On the drive shaft of a ball screw, the inner rings of two thrust bearings are clamped through a spacer. This part does the clamping and must not work loose.

Datum: x from the spacer's face, along the shaft toward the motor.

- Shaft: M8 × 1, threaded to x 7. Spacer: 12 mm outside diameter.
- A fixed retainer with a 17.5 mm bore surrounds the shaft up to x 2.9.
- A coupling, 20 mm in diameter, begins at x 7.5.
- Before the coupling is fitted, a socket reaches in through a 23 mm bore; a spanner holds the shaft. Tightening torque is 2.5 N m.
- The part is locked from above, after tightening.
- Thrust of 590 N either way, 3,000 r/min.
- 1,500 a year.

A tilted bearing face would bend the shaft, so thread and face have to be square. Turning and tapping from C45 hexagon bar does that, and the bar supplies the spanner flats.

The hexagon is 14 mm across flats and 16.2 mm across corners. It turns inside the 17.5 mm retainer with 0.65 mm to spare, and its socket fits the 23 mm bore. The length is 7 mm: it reaches the end of the shaft's thread, with 0.5 mm left to the coupling.

At 2.5 N m the nut clamps with about 2.5 / (0.2 × 0.008) = 1.6 kN, well above the 590 N thrust.

An M3 cross thread for a set screw starts from one flat, 4.5 mm from the bearing face. There it lies just outside the retainer and can be reached from above. Both ends are chamfered.

CAD program (CadQuery, mm):

```python
"""Locknut. Here x = 0 is the end toward the motor and x runs toward the spacer, which the nut meets at x = 7; z is up."""

import math
import cadquery as cq

FIXED_BORE = 8
LOCKNUT_FLATS = 14
LOCKNUT_L = 7
LOCKNUT_CHAMFER = 1
LOCK_X = 2.5


def turned(outline):
    """A half section of (x, diameter) points, to revolve about x."""
    return cq.Workplane("XY").polyline([(x, d / 2) for x, d in outline]).close()


LOCKNUT_FACE_D = LOCKNUT_FLATS - 0.5
LOCKNUT_RIM_D = LOCKNUT_FACE_D + 2 * LOCKNUT_CHAMFER * math.sqrt(3)

blank = turned([(0, FIXED_BORE), (LOCKNUT_L, FIXED_BORE), (LOCKNUT_L, LOCKNUT_FACE_D), (LOCKNUT_L - LOCKNUT_CHAMFER, LOCKNUT_RIM_D),
                (LOCKNUT_CHAMFER, LOCKNUT_RIM_D), (0, LOCKNUT_FACE_D)]).revolve(360, (0, 0, 0), (1, 0, 0))
lock_hole = cq.Workplane("XY", origin=(LOCK_X, 0, 0)).circle(3 / 2).extrude(LOCKNUT_FLATS / 2)

nut = (
    cq.Workplane("YZ")
    .polygon(6, LOCKNUT_FLATS / math.cos(math.pi / 6))
    .extrude(LOCKNUT_L)
    .intersect(blank)
    .cut(lock_hole)
)

result = nut
```
